At each end of a three-tier sewing box, one link joins all three trays and makes them swing back together. Two per box, 20,000 a year.

- With the box shut, its pivots are 59 mm apart horizontally and 44 mm vertically, from bottom to middle tray and again from middle to top.
- It swings 53 degrees either side of upright. Parallel links run in the same plane, 35 mm away between centrelines at the ends of the swing; fingers must not be crushed between them.
- Upright, the lid's joint is 20 mm above the top pivot and must stay clear.
- Each pivot screw has a shoulder 5 mm in diameter and 8 mm long, and a flat head 7.5 mm wide and 1.5 mm thick. A felt washer takes 1.5 mm of the shoulder.
- Heads must not catch sleeves.
- Load: up to 95 N along the link.

Equal spacing matters most, because it keeps the trays level. The pitch is √(59² + 44²) = 73.6 mm, and all three holes are drilled and counterbored in one set-up.

The shoulder leaves 8 - 1.5 = 6.5 mm for wood under the head. Adding a 1.5 mm counterbore makes the link 8 mm thick with flush heads. The holes are 5.3 mm, for free turning.

Pine with lengthwise grain is strong enough. At a pivot, about 82 mm² remains, so 95 N gives 1.2 MPa.

A width of 16 mm leaves 19 mm between neighbouring links at the ends of the swing. The rounded ends reach 12 mm past the outer pivots, 8 mm short of the lid's joint. The outer edges have a 1 mm radius for the hands.

The part in OpenSCAD (millimetres):

```openscad
// Long link.

$fn = 96;
eps = 0.01;

EDGE = 1;  // radius of the outer edges; the others are eased by sanding and drawn sharp
PLAY = 0.3;
// from pivot to pivot of a link when shut, across and up
STEP = 59;
RISE = 44;
PITCH = norm([STEP, RISE]);
LINK_W = 16;
LINK_T = 8;
LINK_END = 12;
LINK_END_R = 10;
SHOULDER_D = 5;
HEAD_D = 7.5;
HEAD_T = 1.5;
LINK_HOLE = SHOULDER_D + PLAY;
LINK_SEAT = HEAD_D + PLAY;

module link_outline(holes) {
    span = (holes - 1) * PITCH;
    intersection() {
        translate([-LINK_W / 2, -LINK_END])
            square([LINK_W, span + 2 * LINK_END]);
        hull()
            for (y = [LINK_END_R - LINK_END, span + LINK_END - LINK_END_R])
                translate([0, y]) circle(r = LINK_END_R);
    }
}

// outline with rounded corners, drawn in by inset
module rounded_outline(holes, inset = 0) {
    offset(r = 2 * EDGE - inset)
        offset(delta = -2 * EDGE)
            link_outline(holes);
}

// plate with its top at z = 0 and its top edge rounded
module link_body(holes) {
    hull() {
        translate([0, 0, -LINK_T])
            linear_extrude(height = LINK_T - EDGE)
                rounded_outline(holes);
        for (a = [6 : 6 : 90])
            translate([0, 0, -EDGE * (1 - sin(a)) - eps])
                linear_extrude(height = eps)
                    rounded_outline(holes, EDGE * (1 - cos(a)));
    }
}

module cbore_hole() {
    translate([0, 0, -LINK_T - eps])
        cylinder(d = LINK_HOLE, h = LINK_T + 2 * eps);
    translate([0, 0, -HEAD_T])
        cylinder(d = LINK_SEAT, h = HEAD_T + eps);
}

holes = 3;

difference() {
    link_body(holes);
    for (k = [0 : holes - 1])
        translate([0, k * PITCH, 0]) cbore_hole();
}
```
